The table frame of a router ends in two long rails, each 80 mm wide and 140 mm high, with their outer faces 1,206 mm apart and their ends cut at 45°; this part joins them and closes the frame, flush with their tops and ends. A steel cover plate rests on it, on whose outer edge a person may lean with 800 N, and a sheet-metal end cap is held to its outward face by three M5 screws, on the centre line and 300 mm to either side, 116 mm below the top. Sixty are needed a year, for dusty workshops.

Since the rails arrive with 45° ends, the natural partner is the same 80 x 140 x 6 mm hollow section in S235, sawn to matching mitres. It is 1,206 mm long on the outward face and 1,046 mm on the inner one. Welded round, the corners leave no open tube ends for dust.

Stiffness is no issue: 800 N in the middle of a 1,046 mm span bends it by F L³/(48 E I) = 0.015 mm.

Three M5 threads for the end cap are tapped straight into the outward wall, where 6 mm gives over seven turns. The top also has one M6 hole in the middle, as in the cross member at the head end; here nothing uses it. The holes are drilled in a jig before welding, and the tube is painted with the frame.

The part in CadQuery (millimetres):

```python
"""Deck tail. Origin in the middle of the tube, 70 below its top; the outward face looks to -X, the top to +Z."""

import cadquery as cq


def row(count, pitch, centre=0):
    return [centre + (k - (count - 1) / 2) * pitch for k in range(count)]


BED_TOP = 700
DECK_TUBE = (80, 140, 6)
TABLE_W = 1220
TABLE_LIP = 7
DECK_Z = BED_TOP + DECK_TUBE[1] / 2
DECK_SIDE = TABLE_W / 2 - TABLE_LIP
DECK_Y = DECK_SIDE - DECK_TUBE[0] / 2
CAP_SCREW_Z = (568, 724)
CAP_TOP_SCREW_Y = row(3, 300)


def pad(plane, u, v, length, radius):
    """A rectangle with round corners, raised from a plane."""
    return (
        cq.Workplane(plane)
        .sketch()
        .rect(u, v)
        .vertices()
        .fillet(radius)
        .finalize()
        .extrude(length / 2, both=True)
    )


def box_tube(plane, section, length):
    """EN 10219 hollow section."""
    width, height, wall = section
    bore = pad(plane, width - 2 * wall, height - 2 * wall, length, wall)
    return pad(plane, width, height, length, 2 * wall).cut(bore)


def deck_end():
    half = DECK_TUBE[0] / 2
    top = DECK_TUBE[1] / 2
    wall = DECK_TUBE[2]
    mitre = (
        cq.Workplane("XY")
        .polyline([(-half, -DECK_SIDE), (half, half - DECK_Y), (half, DECK_Y - half), (-half, DECK_SIDE)])
        .close()
        .extrude(top, both=True)
    )
    top_hole = cq.Workplane("XY", origin=(0, 0, top)).circle(6 / 2).extrude(-wall)
    cap_holes = (
        cq.Workplane("YZ", origin=(-half, 0, 0))
        .pushPoints([(y, CAP_SCREW_Z[1] - DECK_Z) for y in CAP_TOP_SCREW_Y])
        .circle(5 / 2)
        .extrude(wall)
    )
    return box_tube("XZ", DECK_TUBE, 2 * DECK_SIDE).intersect(mitre).cut(top_hole).cut(cap_holes)


result = deck_end()
```
